This is the visible top of a liquid cooler, and what a fitter grips to lift it out. Take the centre of its underside as datum, X along the hose ports; mm.

- It rests on a flat bracket. A deck, 54 x 65 with R4 corners, rises 1 above datum.
- A port boss, 50.5 x 18.5 with corners cut 3.2 and rounded R3, passes through to 13.5 up. Hose fittings 25 across seat on it and overhang the cover.
- Four M3 screws come from below at (±17, ±37.8), reach 6 up and draw the cover down.
- Sprung screws, 9.5 across, stand beside it at (±41.25, 0) and (±24.5, ±50.5), taller than the boss.
- A badge, 15.8 across and 1 thick, lies flush in the top.

It stays dry and carries none of the clamping force. Mass at most 150 g. 1,000 a year.

At about 50 cm³ the cover weighs 134 g in aluminium 6061; in brass it would weigh 420. It is milled in two set-ups, tumbled and anodised black.

It is 13 high, so fittings on the boss clear it by 0.5, and 4 mm of metal remains above the drilled screw holes. The window follows the boss with 0.2 play.

The underside is pocketed 5 deep over the deck. The deck needs only 1, but a pocket that shallow would bring the mass to about 162 g.

In plan it is 72 x 90. The sides stand 0.5 from the middle screws, which is tight. At the ends it steps in to a tongue with 45° flanks, which covers the M3 screws and keeps clear of the corner springs. Bevels of 5 mm run along both long edges and leave 8 mm of flat side to grip. The badge seat is 16.4 across, with a 0.3 gap round the disc.

CAD program (CadQuery, mm):

```python
"""Cover."""

import cadquery as cq

EDGE = 0.3  # chamfer on handled edges
SCREW_D = 3
SCREW_PITCH = 0.5
SCREW_CORE = SCREW_D - SCREW_PITCH
CORNERS = [(-1, -1), (-1, 1), (1, 1), (1, -1)]
COVER_SCREW_X, COVER_SCREW_Y = 17, 37.8
COVER_SCREWS = [(COVER_SCREW_X * i, COVER_SCREW_Y * j) for i, j in CORNERS]
BRACKET_PLAY = 0.3
COVER_W, COVER_L, COVER_T, COVER_R = 72, 90, 13, 3
SHOULDER_Y, TONGUE_X, COVER_CUT, BEVEL = 38.2, 14.8, 5.8, 5
WINDOW_PLAY = 0.2
COVER_POCKET, COVER_THREAD, COVER_DRILL = 5, 7.5, 9
BADGE_SEAT = 16.4
BADGE_Y = -34.5
BADGE_T = 1
DECK_W = 54
DECK_L = 65
DECK_R = 4
BOSS_W = 50.5
BOSS_L = 18.5
BOSS_CUT = 3.2
BOSS_R = 3


def quartered(corners):
    """An outline from the corners of its first quadrant, anticlockwise."""
    half = corners + [(-x, y) for x, y in reversed(corners)]
    return cq.Workplane("XY").polyline(half + [(-x, -y) for x, y in half]).close()


cover_window = (
    quartered([(BOSS_W / 2, BOSS_L / 2 - BOSS_CUT), (BOSS_W / 2 - BOSS_CUT, BOSS_L / 2)])
    .offset2D(WINDOW_PLAY, "intersection")
    .extrude(COVER_T)
    .edges("|Z")
    .fillet(BOSS_R + WINDOW_PLAY)
)
bracket_window = (
    cq.Workplane("XY")
    .rect(DECK_W + 2 * BRACKET_PLAY, DECK_L + 2 * BRACKET_PLAY)
    .extrude(COVER_POCKET)
    .edges("|Z")
    .fillet(DECK_R + BRACKET_PLAY)
)
badge_seat = (
    cq.Workplane("XY", origin=(0, BADGE_Y, COVER_T)).circle(BADGE_SEAT / 2).extrude(-BADGE_T)
)

# 45 degree bevels along both sides
bevels = (
    cq.Workplane("XZ")
    .pushPoints([(-COVER_W / 2, COVER_T), (COVER_W / 2, COVER_T)])
    .polygon(4, 2 * BEVEL)
    .extrude(COVER_L / 2, both=True)
)

screws = cq.Workplane("XY").pushPoints(COVER_SCREWS)
drills = screws.circle(SCREW_CORE / 2).extrude(COVER_DRILL)
threads = screws.circle(SCREW_D / 2).extrude(COVER_THREAD)

cover = (
    quartered([(COVER_W / 2, SHOULDER_Y - COVER_CUT), (COVER_W / 2 - COVER_CUT, SHOULDER_Y),
               (TONGUE_X + COVER_L / 2 - SHOULDER_Y, SHOULDER_Y), (TONGUE_X, COVER_L / 2)])
    .extrude(COVER_T)
    .edges("|Z")
    .fillet(COVER_R)
    .cut(cover_window)
    .cut(bracket_window)
    .cut(badge_seat)
    .faces(">Z")
    .edges()
    .chamfer(EDGE)
    .cut(bevels)
    .cut(drills)
    .cut(threads)
)

result = cover
```
